A dispensing valve is taken out for cleaning and must return to the same place, or every taught bead shifts. Design the part that holds it to the tool plate. Datum: the valve's axis, y toward the plate.

- Valve: a round 20 mm barrel. At the clamping height its front has a 4.1 mm dimple with a flat floor 8.5 mm from the axis.
- Tool plate: front face at y = 40, 8 mm thick. It ends only 8 mm left of the axis, and is open to screws from behind.
- Height, turn and sideways position must all repeat.
- The nozzle's tip is 97 mm below the clamping height and may be pushed sideways with 10 N.
- One screw, reached from the front, should release the valve.
- 300 a year.

A plain bore with a side screw leaves the barrel touching on one line, free to settle left or right. So the 20.1 mm bore has a hollow at its back, a 17 mm circle set 2.5 mm off centre. The barrel then bears on the hollow's two edges, 14.4 mm apart, as in a vee.

One M4 screw from the front presses it there. Its tip sits in the dimple, which sets height and turn.

The ring is 8 mm thick, with the screw at half its height. The lead-in at the top of the bore takes 0.5 mm off the two edges, so they reach only 3.5 mm above the screw. A 10 N push forward at the tip tips the barrel about their upper ends. That makes 10 x (97 + 3.5) = 1005 N mm, which the screw resists over 3.5 mm: 1005 / 3.5 = 287 N, little for an M4.

The body runs straight back to the plate, 32 mm wide. Its two M4 threads are at x = -2 and 10, because the plate ends at x = -8. It is milled from 6061 plate and left uncoated.

The part in CadQuery (millimetres):

```python
"""Valve clamp."""

import math
import cadquery as cq

G18, G14 = 9.728, 13.157  # ISO 228 G1/8 and G1/4; this part has neither
PITCH = {3: 0.5, 4: 0.7, 5: 0.8, 6: 1, 12: 1, 16: 1, G18: 0.907, G14: 1.337}
CORE = {3: 2.5, 4: 3.3, 5: 4.2, 6: 5, 12: 11, 16: 15, G18: 8.8, G14: 11.8}
LEAD_IN = 0.5
TOOL_OUT = 40
RING_PLAY = 0.2
CLAMP_T = 8
CLAMP_W = 32
CLAMP_SCREWS = (-2, 10)
CLAMP_RELIEF_D, CLAMP_RELIEF_Y = 17, 2.5  # the screw presses the barrel on the two edges of this hollow, as in a vee
VALVE_D = 20


def bore(d, z0, z1):
    """A bore on the z axis, with a lead-in at z1."""
    lead = math.copysign(LEAD_IN, z1 - z0)
    return (
        cq.Workplane("XZ")
        .polyline([(0, z0), (d / 2, z0), (d / 2, z1 - lead), (d / 2 + LEAD_IN, z1), (0, z1)])
        .close()
        .revolve(360, (0, 0, 0), (0, 1, 0))
    )


def ring_bracket(outer, inner, thickness, reach, width, screws):
    """A round-fronted ring with a flat back, two fixing holes there and a pinch screw in front."""
    r = outer / 2
    lean = math.atan2(reach, width / 2) - math.acos(r / math.hypot(reach, width / 2))
    x, y = r * math.cos(lean), r * math.sin(lean)
    ring = (
        cq.Workplane("XY")
        .moveTo(x, y)
        .lineTo(width / 2, reach)
        .lineTo(-width / 2, reach)
        .lineTo(-x, y)
        .threePointArc((0, -r), (x, y))
        .close()
        .extrude(thickness)
        .cut(bore(inner, 0, thickness))
    )

    back = cq.Workplane("XZ", origin=(0, reach, thickness / 2)).pushPoints([(s, 0) for s in screws])
    threads = back.circle(4 / 2).extrude(9.5)
    cores = back.circle(CORE[4] / 2).extrude(9.5 + 3 * PITCH[4])
    pinch = cq.Workplane("XZ", origin=(0, 0, thickness / 2)).circle(4 / 2).extrude(outer)
    return ring.cut(threads).cut(cores).cut(pinch)


clamp = ring_bracket(CLAMP_W, VALVE_D + RING_PLAY / 2, CLAMP_T, TOOL_OUT, CLAMP_W, CLAMP_SCREWS)
relief = cq.Workplane("XY").center(0, CLAMP_RELIEF_Y).circle(CLAMP_RELIEF_D / 2).extrude(CLAMP_T)

result = clamp.cut(relief)
```
